The slag box under a plasma cutting bed needs closing on its inner long side, where two bed sections stand next to each other. Two walls in line do this for each section.

Measure lengths from the section's front and heights from the floor. The wall lies against the outer faces of three steel posts, each 80 mm wide, centred at 40, 2,000 and 3,960. The front end wall is folded round the corner and ends at 50; the rear one mirrors it. The posts stand on pads 6 mm high, which stick out 6 mm past the post faces. The slag floor lies at 60, and the bearer on the posts has its top at 410. The neighbouring section leaves 8 mm beyond the post faces.

The wall holds back raked slag and hot spatter, and carries no plate. Nobody reaches in from this side. 96 a year.

With no access needed and only 8 mm of depth, this can be a flat sheet without openings or folds: S235, laser cut, stitch welded to posts and floor, and painted with the frame.

I make it 2 mm thick. It carries nothing but loose slag, and at that thickness it weighs 12 kg, which one welder can hold in place; 3 mm would make it 18.

It is 1,948 long, from 51 to 1,999. That leaves 1 mm to the folded end wall and lands the other end on the middle post, where the second wall meets it.

The height is 398, from 8 to 406. The lower edge clears the 6 mm pads, which would otherwise be in the way, and the upper edge ends 4 below the bearer's top. The corners are rounded by 3.

CAD program (CadQuery, mm):

```python
"""Bed inner wall.

x runs along the section, y up and z away from the posts. The origin is the middle of the face that lies on the posts:
for the front wall, 1,025 from the section's front and 207 above the floor.
"""

import cadquery as cq

BED_L = 4000
WALL_H = 398
WALL_RETURN = 50
SIDE_WALL_L = BED_L / 2 - WALL_RETURN - 2
SKIN_T = 2

result = (
    cq.Workplane("XY")
    .rect(SIDE_WALL_L, WALL_H)
    .extrude(SKIN_T)
    .edges("|Z")
    .fillet(3)
)
```
